Along a laser cutter's side beam runs a cable tray in 1 m lengths; this length, 40 a year, holds the fixed end of a 200 mm wide cable chain and lets its cables in from below. Take the edge beside the beam and the length's middle as datum. Two 31.75 mm square bars carry it, centred 30 and 299 mm out, with M5 threads 250 mm each way from the middle. The chain's foot has M6 bolts 60 and 230 mm out, 222 mm from the middle toward the chain. A roller stand's foot covers 113 to 213 mm on that same side. The cables include a fiber that may not bend tighter than 200 mm. They must not rub on the beam, and a quick stop may pull the chain with about 1 kN.

The two bars do the carrying, so 1.9 mm DC01 is enough for the floor. It is 315 mm wide, to cover both bars, and 999 mm long, which leaves a gap to the next length. One fold raises a 140 mm wall beside the beam. The outer side stays open, so cables and chain can be laid in sideways.

The chain's pull goes through two M6 bolts: 500 N / (6 x 1.9 mm²) = 44 MPa on the holes' edges.

The cable opening is 190 x 260 mm with round corners. Its width fits between the bars, and its length gives the fiber room to rise in a wide bend. It starts 43 mm behind the roller stand's foot, so that foot keeps its full bearing. Laser cutting makes every opening before the single fold.

The part in CadQuery (millimetres):

```python
"""Anchor tray. The Y chain's fixed end is bolted to it, and the cables come up through it."""

import cadquery as cq

SHEET = 1.9
CLEAR = {3: 3.4, 4: 4.5, 5: 5.5, 6: 6.6, 8: 9, 10: 11, 12: 13.5, 16: 17.5, 20: 22}  # clearance holes
TRAY_X = -1795
TRAY_W = 315
TRAY_H = 140
TRAY_L = 1000
TRAY_START = 1000
STRINGER_XS = (-1825, -2094)
TRAY_SCREWS = (-250, 250)
TRAY_PORT, TRAY_PORT_Y = (190, 260), 8560  # the cables run under the tray, between its stringers
GANTRY_Y = 15510
CHAIN_ARM_Y = -560
CHAINS = {"Y": (200, 70, 225, 91, 6941, 221)}
CHAIN_EAR = 16
CHAIN_LINK = 40
Y_CHAIN_X = -1940
Y_CHAIN_END = GANTRY_Y + CHAIN_ARM_Y - CHAINS["Y"][4] + CHAINS["Y"][5]


def make_tray():
    screws = [(x - TRAY_X, y) for x in STRINGER_XS for y in TRAY_SCREWS]
    return (
        cq.Workplane("XZ")
        .polyline([(-TRAY_W, 0), (0, 0), (0, TRAY_H), (-SHEET, TRAY_H), (-SHEET, SHEET), (-TRAY_W, SHEET)])
        .close()
        .extrude((TRAY_L - 1) / 2, both=True)
        .edges(cq.selectors.NearestToPointSelector((-SHEET, 0, SHEET)))
        .fillet(SHEET)
        .edges(cq.selectors.NearestToPointSelector((0, 0, 0)))
        .fillet(2 * SHEET)
        .cut(cq.Workplane("XY").pushPoints(screws).circle(CLEAR[5] / 2).extrude(SHEET))
    )


def in_tray(y):
    return (y - TRAY_START) % TRAY_L - TRAY_L / 2


chain_bolts = (
    cq.Workplane("XY")
    .center(Y_CHAIN_X - TRAY_X, in_tray(Y_CHAIN_END + CHAIN_LINK + CHAIN_EAR / 2))
    .rarray(CHAINS["Y"][0] - 30, 1, 2, 1)
    .circle(CLEAR[6] / 2)
    .extrude(SHEET)
)
port = (
    cq.Workplane("XY")
    .center(Y_CHAIN_X - TRAY_X, in_tray(TRAY_PORT_Y))
    .rect(*TRAY_PORT)
    .extrude(SHEET)
    .edges("|Z")
    .fillet(15)
)

result = make_tray().cut(chain_bolts).cut(port)
```
